The plastic shell of a firefighting robot can't carry its own fittings at the tail. A support on the hull must take them.

Positions: x forward, y from the centre line, z above ground.
- Hull: welded and painted, 540 wide, with M8 threads in its sides at x = −615 and −580, z = 404. The support is lowered over it together with the shell.
- Underside of the shell's roof: z = 737.5.
- Clamped through roof and support: four antennas with M16 threads at x = −662, y = ±108 and ±182; two 22 mm stop switches at x = −628, y = ±240.
- Two handrail posts with M10 threads stand on it at x = −577, y = ±252.
- A tray under the roof begins at x = −543.
- Load: a person's weight of 1,000 N on one rail.

One strip of plate, bent twice into a portal, joins all these points. It is 6 mm S235, laser-cut and 102 wide, from x = −655 to −553, which leaves 10 mm to the tray.

The antennas stand behind that strip, so a tapered tongue runs back to x = −682 and leaves 12 mm of plate behind their holes.

A welded hull is never exactly to size, so the legs have 0.5 mm of room a side. The screws draw them in, which long legs allow.

The rail posts stand 21.5 mm inside the middle of the legs. A load of 1,000 N bends the top by 21.5 N m, and across the post's hole that is 21,500/(91 × 36/6) = 39 MPa.

The post holes lie only 5 mm from where the bend begins. Cut in the flat they would be pulled oval, so they are drilled after bending.

The model, in build123d:

```python
"""Rear bow."""

from functools import cache
from math import dist
from build123d import *

CLEAR = {3: 3.4, 4: 4.5, 5: 5.5, 6: 6.6, 8: 9, 10: 11, 12: 13.5, 16: 18}
HULL_HALF = 270
SKIN_T = 4.5
SKIN_TOP = 742
RAIL_Y = 252
POST_X = -577
ANTENNA_X = -662
SHORT_ANTENNA_Y = 182
LONG_ANTENNA_Y = 108
STOP_AT = (-628, 240)
REAR_BOW_T = 6
REAR_BOW_X = (-655, -553)
BOW_SCREWS_Z = 404
REAR_BOW_SCREWS = (-615, -580)
REAR_BOW_HALF = HULL_HALF + 0.5  # the rear bow drops over the hull's rim with room, and its screws spring the long legs in
X, Y, Z = Vector(1, 0, 0), Vector(0, 1, 0), Vector(0, 0, 1)


def facing(point, way, across=None):
    """A place at point whose z runs along way."""
    return Location(Plane(point, x_dir=across, z_dir=way))


def outline(corners, plane=Plane.XY):
    """A polygon from corners (x, y) or (x, y, radius)."""
    with BuildSketch(plane) as shape:
        with BuildLine():
            Polyline(*[c[:2] for c in corners], close=True)
        make_face()
        for radius in sorted({c[2] for c in corners if len(c) > 2}):
            spots = [c[:2] for c in corners if c[2:] == (radius,)]
            fillet([v for v in shape.vertices() if any(dist((v.X, v.Y), spot) < 1e-4 for spot in spots)], radius)
    return shape.sketch


def folded(line, t, r, plane):
    """Section of a bent sheet. line runs along one face; the metal lies to its left; r is the inner radius."""
    points = [Vector(*p) for p in line]
    ways = [(b - a).normalized() for a, b in zip(points, points[1:])]
    near, far = [], []
    for p, before, after in zip(points, ways[:1] + ways, ways + ways[-1:]):
        q = p + Z.cross(before + after) * (t / (1 + before.dot(after)))
        turn = before.cross(after).Z
        radii = [(), ()] if abs(turn) < 1e-6 else [(r + t,), (r,)] if turn > 0 else [(r,), (r + t,)]
        near.append((p.X, p.Y, *radii[0]))
        far.append((q.X, q.Y, *radii[1]))
    return outline(near + far[::-1], plane)


def drill(places, d, reach=None):
    """Through holes; with reach, only so far to either side of each place."""
    with Locations(*places):
        Hole(d / 2, reach)


def both(half):
    return -half, half


ANTENNA_HOLES = [(ANTENNA_X, s * y) for y in (SHORT_ANTENNA_Y, LONG_ANTENNA_Y) for s in (-1, 1)]
STOP_HOLES, POST_HOLES = [(STOP_AT[0], y) for y in both(STOP_AT[1])], [(POST_X, y) for y in both(RAIL_Y)]


def top_holes(z, post_d):
    """Antennas and stop buttons clamp the shell to the steel bow under it, and the rails' posts stand on that bow."""
    for holes, d in ((ANTENNA_HOLES, 16.5), (STOP_HOLES, 22.5), (POST_HOLES, post_d)):
        drill([(*p, z) for p in holes], d, 12)


WELL_TOP = SKIN_TOP - SKIN_T


@cache
def make_rear_bow():
    out, low = REAR_BOW_HALF + REAR_BOW_T, BOW_SCREWS_Z - 16
    with BuildPart() as bow:
        extrude(folded([(out, low), (out, WELL_TOP), (-out, WELL_TOP), (-out, low)], REAR_BOW_T, REAR_BOW_T + 2, Plane.YZ.offset(REAR_BOW_X[0])), REAR_BOW_X[1] - REAR_BOW_X[0], dir=X)
        tongue = [(REAR_BOW_X[0], -240), (REAR_BOW_X[0], 240), (ANTENNA_X - 20, 200, 6), (ANTENNA_X - 20, -200, 6)]
        extrude(outline(tongue, Plane.XY.offset(WELL_TOP - REAR_BOW_T)), REAR_BOW_T, dir=Z)
        top_holes(WELL_TOP, CLEAR[10])
        drill([facing((x, 0, BOW_SCREWS_Z), Y) for x in REAR_BOW_SCREWS], CLEAR[8])
    return bow.part


result = make_rear_bow()
```
